This nut joins a propane hose to its cylinder valve by hand; 100,000 a year, in green. Measure from the plane where a plastic sleeve (13.3 mm inside, 17.3 mm outside) pushes on it.

- Ahead: the valve's male thread, 1-5/16 in–5 Acme right hand, 33.3 mm major. The valve's mouth stops 2.5 to 5.5 mm ahead. Make it easy to start. A brass sealing nose, 18.8 mm across, ends 21.5 mm ahead; shelter it from knocks.
- Inside: a 12.7 mm brass shank, on which it spins.
- Behind: a steel ferrule, 15.4 mm across with a 2.6 mm corner radius, 10 mm back, keeps the nut on. Allow 0.1 to 1 mm end play.

Hands apply up to 5 N m; with gas and a pull on the hose, thrust reaches 2500 N. Room is 55 mm across. It must hold at 149 °C; the whole hose may weigh only 200 g.

Light, coloured and firm at 149 °C points to glass-filled nylon 6, which melts near 220 °C. I mould it, thread included, on a core that unscrews.

The thread is 33.9 mm over its roots and 28.4 mm at its crests. It runs 13.5 mm to the rear wall, or 2.7 turns. At least 1.6 turns engage, so 2500 N shears the root at 4.5 MPa. A 9 mm counterbore, narrowing from 34.6 mm, guides the valve in, and the mouth stands 3 mm beyond the nose.

Twelve ribs reach 49.4 mm, so 5 N m takes about 100 N on each side. The long edges of their crests are rounded to 0.5 mm; sharp ones would bite the hand.

The rear wall is 4.5 mm thick at the hub, where the sleeve pushes, and 3 mm at the rim; the back is cored out. A pull test must prove it. The hub reaches 9.8 mm back. Its 13.1 mm bore meets the ferrule's rounded corner after 0.65 mm. For draft it opens to 13.3 mm inside.

CAD program (FreeCAD, mm):

```python
"""Hand nut. z = 0 is the face of the rear wall that the sleeve pushes on, and z runs back.

The constants and the functions for bore and body take z from the mouth, 24.5 mm ahead.
"""

import FreeCAD as App
import Part
from FreeCAD import Vector
from math import acos, atan2, cos, pi, radians, sin, tan

DRAFT_ANGLE = 0.6
DRAFT = tan(radians(DRAFT_ANGLE))
EDGE = 0.3
NUT_L, NUT_MOUTH_D, NUT_BACK_D, NUT_EDGE = 30, 41.2, 41.6, 0.8
RIBS, RIB_D, RIB_ROOT_W, RIB_CREST_W, RIB_ROOT_R, RIB_CREST_R, RAMP_L = 12, 49.4, 4.6, 2.8, 1, 0.5, 16
MOUTH_D, MOUTH_DEPTH = 34.6, 9
ACME_MAJOR, ACME_MINOR, ACME_PITCH, ACME_ROOT_W, ACME_ANGLE = 33.9, 28.4, 5.08, 1.8, 29
ACME_AT, ACME_TURNS = 11, 3
FLOOR_AT, FLOOR_T, FLOOR_RIM_T, RECESS_D, RECESS_R = 24.5, 4.5, 3, 37, 1  # rear wall, thickest at the hub, and cored-out back
HUB_D, HUB_TO = 18, 34.3  # the hub runs on the shank, and the ferrule behind it keeps the nut on
SHANK_D, PLAY = 12.7, 0.4  # play of the nut on the shank


def turned(*points, angle=360):
    """Revolves an outline of (diameter, z) points about z."""
    outline = [Vector(d / 2, 0, z) for d, z in points]
    face = Part.Face(Part.makePolygon(outline + outline[:1]))
    return face.revolve(Vector(0, 0, 0), Vector(0, 0, 1), angle)


def nut_bore():
    """From the mouth, past the thread's roots and the rear wall, to the end of the hub."""
    hole = SHANK_D + PLAY
    return [(MOUTH_D + 2 * EDGE, 0), (MOUTH_D, EDGE), (ACME_MAJOR, MOUTH_DEPTH), (ACME_MAJOR, FLOOR_AT - NUT_EDGE),
            (ACME_MAJOR - 2 * NUT_EDGE, FLOOR_AT), (hole + 2 * DRAFT * (HUB_TO - FLOOR_AT), FLOOR_AT), (hole, HUB_TO)]


def ribbed_outline(z):
    """The ribbed section at z, drawn in by the draft from the back of the nut."""
    inset = DRAFT * (NUT_L - z)
    foot, top = NUT_BACK_D / 2 - EDGE, RIB_D / 2
    land_r, root_r = NUT_BACK_D / 2 - inset, RIB_ROOT_R + inset
    slant = atan2((RIB_ROOT_W - RIB_CREST_W) / 2, top - foot)
    normal = pi / 2 - slant  # direction square to the rib's flank
    reach = foot * sin(slant) + RIB_ROOT_W / 2 * cos(slant) - inset  # from the axis to the flank

    # Centre of the root fillet, between the flank and the round of the nut
    centre_r = land_r + root_r
    centre_a = normal - acos((reach + root_r) / centre_r)
    cx, cy = centre_r * cos(centre_a), centre_r * sin(centre_a)
    land, middle, flank_end = [(cx - root_r * cos(a), cy - root_r * sin(a))
                               for a in (centre_a, (centre_a + normal) / 2, normal)]
    # Centre of the crest's round, between the flank and the top of the rib
    crest_x = top - inset - RIB_CREST_R
    crest_y = (reach - RIB_CREST_R - crest_x * sin(slant)) / cos(slant)
    crest_side, crest_middle, crest_top = [(crest_x + RIB_CREST_R * cos(a), crest_y + RIB_CREST_R * sin(a))
                                           for a in (normal, normal / 2, 0)]

    def place(point, angle, side=1):
        x, y = point[0], side * point[1]
        return Vector(x * cos(angle) - y * sin(angle), x * sin(angle) + y * cos(angle), z)

    step = 2 * pi / RIBS
    outline = []
    for k in range(RIBS):
        a = k * step
        outline += [
            Part.Arc(place(land, a, -1), place(middle, a, -1), place(flank_end, a, -1)),
            Part.LineSegment(place(flank_end, a, -1), place(crest_side, a, -1)),
            Part.Arc(place(crest_side, a, -1), place(crest_middle, a, -1), place(crest_top, a, -1)),
            Part.LineSegment(place(crest_top, a, -1), place(crest_top, a)),
            Part.Arc(place(crest_top, a), place(crest_middle, a), place(crest_side, a)),
            Part.LineSegment(place(crest_side, a), place(flank_end, a)),
            Part.Arc(place(flank_end, a), place(middle, a), place(land, a)),
            Part.Arc(place(land, a), place((land_r, 0), a + step / 2), place(land, a + step, -1)),
        ]
    return Part.Wire([curve.toShape() for curve in outline])


def make_nut_body():
    """The outside of the nut, from its mouth."""
    body = Part.makeLoft([ribbed_outline(0), ribbed_outline(NUT_L)], True, True)
    # Ramps of the ribs, and the rounded rim
    ramps = turned((0, 0), (NUT_MOUTH_D, 0), (RIB_D, RAMP_L), (RIB_D + 2, RAMP_L), (RIB_D + 2, NUT_L), (0, NUT_L))
    rim = [e for e in ramps.Edges if isinstance(e.Curve, Part.Circle) and e.CenterOfMass.z < EDGE]
    ramps = ramps.makeFillet(NUT_EDGE, rim)
    # Hub, and the recess round it
    hub = Part.makeCylinder(HUB_D / 2, HUB_TO)
    recess = turned((HUB_D, FLOOR_AT + FLOOR_T), (RECESS_D - 2 * EDGE, FLOOR_AT + FLOOR_RIM_T), (RECESS_D, NUT_L),
                    (RECESS_D, HUB_TO), (HUB_D - 2 * EDGE, HUB_TO))
    corners = [e for e in recess.Edges if isinstance(e.Curve, Part.Circle) and e.CenterOfMass.z < NUT_L - EDGE]
    recess = recess.makeFillet(RECESS_R, corners)
    return body.common(ramps).fuse(hub).cut(recess)


root, crest, flank = ACME_MAJOR / 2, ACME_MINOR / 2, tan(radians(ACME_ANGLE / 2))
half = (ACME_PITCH - ACME_ROOT_W) / 2
profile = [Vector(r, 0, side * (half + (r - root) * flank))
           for r, side in ((crest, -1), (root + EDGE, -1), (root + EDGE, 1), (crest, 1))]
helix = Part.Wire(Part.makeHelix(ACME_PITCH, ACME_PITCH, root))
turn = helix.makePipeShell([Part.makePolygon(profile + profile[:1])], True, True)
thread = turn.translated(Vector(0, 0, ACME_AT - FLOOR_AT))
for k in range(1, ACME_TURNS):
    thread = thread.fuse(turn.translated(Vector(0, 0, ACME_AT - FLOOR_AT + k * ACME_PITCH)))
# The last turn ends in the rear wall
thread = thread.cut(Part.makeBox(NUT_BACK_D, NUT_BACK_D, 2 * ACME_PITCH, Vector(-NUT_BACK_D / 2, -NUT_BACK_D / 2, 1)))

body = make_nut_body().translated(Vector(0, 0, -FLOOR_AT))
half_bore = turned(*[(d, z - FLOOR_AT) for d, z in [(0, 0), *nut_bore(), (0, HUB_TO)]], angle=180)
for start in (90, 270):
    body = body.cut(half_bore.rotated(Vector(0, 0, 0), Vector(0, 0, 1), start))
nut = body.fuse(thread)

result = nut
Part.show(result)
```
